- Job: carry a vacuum pump's two overhung shafts between its stack, in front, and gear case; hold their oil.
- Datum: front face, midway between shafts; y up, z rearward, mm. Rear face z 124.
- Shafts x ±50, 3,500 rpm. Bearings: 90 outside at z 13.8–33.8, 62 outside at z 108–124. A preload of 1,200 N pushes their outer rings together; a 3 mm ring lies before the rear one.
- Seal plate, 13 thick, 65.95 radius round both shafts, clamps front bearings: M6 at (±97, ±27), (±40, ±53).
- Both ends: M12 (±122, ±72); 8 mm dowels (100, 84), (-100, -84), front also (-100, 84); 3 mm O-rings housed here.
- Top: water cooler 160 x 75 at z 68, M6 on 120 x 62.
- Bearer below: M10 at x ±85, z 111. Oil drain plug below: M16 x 1.5 at x 70, z 68. Hoisting eye on top: M10 at x 0, z 17.
- Oil, 0.75 L, level with the gear case's. A 14 mm tube, its 12 mm end 16 deep in the rear face at (0, 50), feeds the front bearings.
- 1,000 a year.

The four bearing seats must line up, because the rotors hang far in front of them. Each bore therefore narrows rearward, 90, 81, then 62 mm, and all four seats are bored from the front in one set-up. A fixed shoulder ahead of the rear bearing would block the tool, so a circlip groove at z 103 takes the preload there.

The part is grey iron, sand-cast round one core, which forms a 60 mm long oil room between the two bearing walls. Four corner columns and an 18 mm web tie these walls together.

The web carries an 8.5 mm gallery from the oil tube to the front bearings; a 12 mm hole drains them. A 120 x 20 mm slot in the rear wall keeps one oil level with the gear case. The core comes out through a 130 x 36 mm window on top, which the cooler then closes.

The front bearings stand 0.2 mm proud of the recess floor, so the seal plate grips them.

CAD program (build123d, mm):

```python
"""Bearing housing."""

from build123d import *

PITCH_R = 50
BODY_W = 296
BODY_H = 200
BODY_CORNER = 40
DRAFT = 1
STOCK = 3
LEAD_IN = 0.5
SHAFTS = ((-PITCH_R, 0), (PITCH_R, 0))
STACK_Y = 432
GROOVE_W = 4
GROOVE_DEPTH = 2.3
BODY_RING_R = 77
TIE_BOLTS = [(x, y) for x in (-122, 122) for y in (-72, 72)]
DOWELS = ((100, 84), (-100, -84), (-100, 84))
DOWEL_D = 8
DOWEL_DEPTH = 11
CASE_DOWELS = DOWELS[:2]
HOIST_Z = 17
EXHAUST_L = 52
HOUSING_L, HOUSING_RECESS, HOUSING_RECESS_R, HOUSING_ROOM_Z = 124, 14, 66, (38, 98)
ROOM_X, ROOM_Y, ROOM_COLUMN, ROOM_CORNER, ROOM_FILLET = 134, (-86, 80), (104, 54), 12, 6  # the oil room, and where the tie rods' columns stand in it
ROOM_WEB_Y, ROOM_WEB_W = (-24, 60), 18
HOUSING_WINDOW, OIL_SLOT, OIL_SLOT_DROP, DRAIN_X, BEARING_SHOULDER_D = (130, 36), (120, 20), 58, 70, 81
OIL_TUBE_SEAT = (12, 16)
OIL_TUBE_RISE = 50
OIL_GALLERY_D, OIL_DRAIN_D, OIL_PLUG_THREAD = 8.5, 12, 16
BEARING_PROUD = 0.2
RECESS_LEAD_IN = 1
SEAL_PLATE_SCREWS = [(sx * x, sy * y) for x, y in ((97, 27), (40, 53)) for sx in (-1, 1) for sy in (-1, 1)]
HOUSING_Y = STACK_Y - EXHAUST_L
MOUNT_Y = (269, 583)
BEARER_SCREW_X = 85
FRONT_BEARING, REAR_BEARING = (50, 90, 20, 12.4, 15), (30, 62, 16, 9.92, 12)  # 7210 and 7206: bore, outside, width, ball, balls
PRELOAD_RING = (REAR_BEARING[1] - 0.2, 54, 3)
CIRCLIP, CIRCLIP_GROOVE = (2, 5.5, 7.3, 2.5, 8.1), (65, 2.15)  # DIN 472: thickness, width, lug, hole, gap; diameter, width
HUB_Z = EXHAUST_L + HOUSING_L
REAR_BEARING_Z = HUB_Z - REAR_BEARING[2]
PRELOAD_Z = REAR_BEARING_Z - PRELOAD_RING[2]
COOLER_SCREWS = (120, 62)
WINDOW_RING = [size + 10 for size in HOUSING_WINDOW]  # the cooler lies metal to metal round its O-ring
G18, G14 = 9.73, 13.16  # G1/8 and G1/4
PITCH = {3: 0.5, 4: 0.7, 5: 0.8, 6: 1, 8: 1.25, 10: 1.5, 12: 1.75, 16: 2, G18: 0.907, G14: 1.337}
TAP_DEPTH = {4: 7, 5: 13, 6: 13, 8: 16, 10: 19, 12: 22, G18: 8, G14: 13}  # of blind threads
REAM_STOCK = 0.25
X, Y, Z = Vector(1, 0, 0), Vector(0, 1, 0), Vector(0, 0, 1)
CUT, KEEP = Mode.SUBTRACT, Mode.INTERSECT
SIDES = (-1, 1)
FAR = 1000


def section_plane(axis, at):
    """The sketch plane square to an axis: (y, z) for x, (x, z) for y, (x, y) for z."""
    return {"x": Plane.YZ.offset(at), "y": Plane.XZ.offset(-at), "z": Plane.XY.offset(at)}[axis]


def push(sketch, axis, start, end, mode=Mode.ADD):
    """Extrudes a sketch along an axis."""
    way = {"x": X, "y": Y, "z": Z}[axis] * (end - start)
    add([Solid.extrude(section_plane(axis, start).from_local_coords(face), way) for face in sketch.faces()], mode=mode)


def outline(*corners):
    """A sketch through corners (u, v), or (u, v, radius) for rounded ones."""
    with BuildSketch() as sketch:
        Polygon(*[corner[:2] for corner in corners], align=None)
        for u, v, radius in (corner for corner in corners if len(corner) == 3):
            fillet(sketch.vertices().sort_by_distance((u, v, 0))[0], radius)
    return sketch.sketch


def rectangles(size, *places):
    """A sketch of rectangles (width, height), or (width, height, corner radius)."""
    with BuildSketch() as sketch, Locations(*(places or [(0, 0)])):
        RectangleRounded(*size) if len(size) == 3 else Rectangle(*size)
    return sketch.sketch


def circles(d, *places):
    with BuildSketch() as sketch, Locations(*(places or [(0, 0)])):
        Circle(d / 2)
    return sketch.sketch


def slots(length, width, *places, angle=0):
    with BuildSketch() as sketch, Locations(*(places or [(0, 0)])):
        SlotOverall(length, width, rotation=angle)
    return sketch.sketch


def grid(spacing, centre=(0, 0)):
    """The four corners of a hole pattern."""
    return [(centre[0] + i * spacing[0] / 2, centre[1] + j * spacing[1] / 2) for i in SIDES for j in SIDES]


def slab(xs, ys, zs, mode=Mode.ADD):
    with Locations((sum(xs) / 2, sum(ys) / 2, sum(zs) / 2)):
        Box(abs(xs[1] - xs[0]), abs(ys[1] - ys[0]), abs(zs[1] - zs[0]), mode=mode)


def drill(d, depth, way, *mouths):
    add([Solid.make_cylinder(d / 2, depth, Plane(mouth, z_dir=way)) for mouth in mouths], mode=CUT)


def tap(d, way, *mouths, depth=None):
    """Blind threads, drilled three pitches deeper."""
    depth = depth or TAP_DEPTH[d]
    drill(d, depth, way, *mouths)
    drill(round(d - PITCH[d], 1), depth + 3 * PITCH[d], way, *mouths)


def ream(d, depth, way, *mouths):
    """Blind reamed holes; the drill goes a little deeper."""
    drill(d, depth, way, *mouths)
    drill(d - REAM_STOCK, depth + 1, way, *mouths)
    add([Solid.make_cone((d - REAM_STOCK) / 2, 0, 0.3 * (d - REAM_STOCK), Plane(Vector(mouth) + way * (depth + 1), z_dir=way)) for mouth in mouths], mode=CUT)


def drafted(sketch, start, end, angle=DRAFT, mode=Mode.ADD):
    """Extrudes a sketch along z, narrowing as a pattern does."""
    rising = Solid.extrude_taper(sketch.face(), Z * abs(end - start), angle)
    add((rising if end > start else rising.mirror(Plane.XY)).moved(Pos(Z=start)), mode=mode)


def lead_in(d, z, way, *places, size=LEAD_IN):
    """The chamfers at the mouths of bores along z; way is the sign of z into the bore."""
    add([Solid.make_cone(d / 2 + size, d / 2 - size, 2 * size, Plane((x, y, z), z_dir=Z * way)) for x, y in places or [(0, 0)]], mode=CUT)


def round_both_shafts(r):
    return slots(2 * (PITCH_R + r), 2 * r)


def body_outline():
    return rectangles((BODY_W, BODY_H + 2 * STOCK, BODY_CORNER))


def body_block(sketch, length):
    """The cast outline, drafted from its middle, with top and underside machined flat."""
    for end in (0, length):
        drafted(sketch, length / 2, end)
    slab((-FAR, FAR), (-BODY_H / 2, BODY_H / 2), (0, length), KEEP)


def body_groove():
    return round_both_shafts(BODY_RING_R + GROOVE_W / 2) - round_both_shafts(BODY_RING_R - GROOVE_W / 2)


def dowel_seats(face, way, places):
    ream(DOWEL_D, DOWEL_DEPTH, Z * way, *[(x, y, face) for x, y in places])


SUMP_Z = sum(HOUSING_ROOM_Z) / 2
BEARING_FLOOR_Z = HOUSING_RECESS - BEARING_PROUD + FRONT_BEARING[2]
CIRCLIP_FLANK_Z = PRELOAD_Z - EXHAUST_L - CIRCLIP[0]  # the preload presses the circlip forward, onto this flank
CIRCLIP_Z = (CIRCLIP_FLANK_Z, CIRCLIP_FLANK_Z + CIRCLIP_GROOVE[1])


def oil_room():
    """The cored room between the two bearing walls, which four columns and a web tie together."""
    (low, high), (x, y) = ROOM_Y, ROOM_COLUMN
    half = [(x, low), (x, -y), (ROOM_X, -y), (ROOM_X, y), (x, y), (x, high)]
    with BuildPart() as room:
        for wall in HOUSING_ROOM_Z:
            drafted(outline(*[(side * u, v, ROOM_CORNER) for side in SIDES for u, v in half[::side]]), SUMP_Z, wall)
            drafted(slots(ROOM_WEB_Y[1] - ROOM_WEB_Y[0], ROOM_WEB_W, (0, sum(ROOM_WEB_Y) / 2), angle=90), wall, SUMP_Z, mode=CUT)
        fillet(room.faces().filter_by(Axis.Z).edges(), ROOM_FILLET)
    return room.part


def window_groove():
    outer, inner = (slots(*(size + side * GROOVE_W for size in WINDOW_RING), (0, SUMP_Z)) for side in (1, -1))
    return outer - inner


top = BODY_H / 2
with BuildPart() as housing:
    body_block(body_outline(), HOUSING_L)
    add(oil_room(), mode=CUT)
    push(slots(*HOUSING_WINDOW, (0, SUMP_Z)), "y", ROOM_Y[1] - ROOM_FILLET, top, CUT)  # core hole, closed by the cooler
    push(window_groove(), "y", top - GROOVE_DEPTH, top, CUT)
    push(slots(*OIL_SLOT, (0, -OIL_SLOT_DROP)), "z", SUMP_Z, HOUSING_L, CUT)  # one oil level with the gear case
    push(round_both_shafts(HOUSING_RECESS_R), "z", 0, HOUSING_RECESS, CUT)
    drafted(round_both_shafts(HOUSING_RECESS_R + RECESS_LEAD_IN), 0, 2 * RECESS_LEAD_IN, 45, CUT)
    for d, start, end in ((FRONT_BEARING[1], 0, BEARING_FLOOR_Z), (BEARING_SHOULDER_D, 0, SUMP_Z), (REAR_BEARING[1], SUMP_Z, HOUSING_L)):
        push(circles(d, *SHAFTS), "z", start, end, CUT)
    push(circles(CIRCLIP_GROOVE[0], *SHAFTS), "z", *CIRCLIP_Z, CUT)
    lead_in(FRONT_BEARING[1], HOUSING_RECESS, 1, *SHAFTS)
    lead_in(REAR_BEARING[1], HOUSING_L, -1, *SHAFTS)
    # oil runs from the tube through the web to the front bearings, and drains from their recess to the sump
    push(circles(OIL_GALLERY_D, (0, OIL_TUBE_RISE)), "z", 0, HOUSING_L, CUT)
    ream(OIL_TUBE_SEAT[0], OIL_TUBE_SEAT[1] + 1, -Z, (0, OIL_TUBE_RISE, HOUSING_L))
    push(circles(OIL_DRAIN_D, (0, -OIL_SLOT_DROP)), "z", 0, SUMP_Z, CUT)
    for face, way, dowels in ((0, 1, DOWELS), (HOUSING_L, -1, CASE_DOWELS)):
        push(body_groove(), "z", face, face + way * GROOVE_DEPTH, CUT)
        dowel_seats(face, way, dowels)
        tap(12, Z * way, *[(x, y, face) for x, y in TIE_BOLTS])
    tap(6, Z, *[(x, y, HOUSING_RECESS) for x, y in SEAL_PLATE_SCREWS])
    tap(6, -Y, *[(x, top, z) for x, z in grid(COOLER_SCREWS, (0, SUMP_Z))])
    tap(10, -Y, (0, top, HOIST_Z))  # for a hoisting eye
    tap(10, Y, *[(side * BEARER_SCREW_X, -top, HOUSING_Y - MOUNT_Y[0]) for side in SIDES])
    drill(OIL_PLUG_THREAD, top / 2, Y, (DRAIN_X, -top, SUMP_Z))

result = housing.part
```
